Lift a wire feeder off a robot's elbow. Two machined pads, each about 25 mm long and 83 wide, stand 120 mm apart between centres; the feeder's flat mounting plate, 320 x 170 mm, must lie 40 mm above them. Four M8 screws go down through the plate and your part into the pads, on a pattern of 120 x 60 mm centred over them. Spacers 16 mm across, cut to any length, can stand round the screws to carry the clamping force.

Feeder and plate weigh 9 kg, with their centre about 120 mm above the plate. The elbow tilts and swings all day, in spatter and dust. It should be cheap: 1,000 a year, with no tooling of its own.

Box section, 90 x 40 mm, already has the height, two flat parallel faces and closed sides that resist racking. A piece 160 mm long only has to be sawn off and drilled, and needs no tooling.

The width follows from the spacers. They reach 38 mm from the middle, and with 4 mm walls the inside reaches 41, so they slip in with 3 mm to spare. They are cut 32 mm long and carry the screws' clamping force from wall to wall; without them M8 screws would dish the thin faces and work loose.

At 160 mm the piece covers both pads, with 20 mm beyond the screw centres. The four 9 mm holes go through both walls.

Aluminium keeps the weight off the elbow and needs no paint against rust.

The part in CadQuery (millimetres):

```python
"""Feeder riser."""

import cadquery as cq

CLEAR = {2.5: 2.9, 3: 3.4, 4: 4.5, 5: 5.5, 6: 6.6, 8: 9, 10: 11, 16: 18}
RISER = (160, 90, 40, 4)

length, width, height, wall = RISER
riser = (
    cq.Workplane("YZ", origin=(-length / 2, 0, 0))
    .rect(width, height)
    .rect(width - 2 * wall, height - 2 * wall)
    .extrude(length)
)
drill = (
    cq.Workplane("XY", origin=(0, 0, -height / 2))
    .rarray(2 * 60, 2 * 30, 2, 2)
    .circle(CLEAR[8] / 2)
    .extrude(height)
)

result = riser.cut(drill)
```
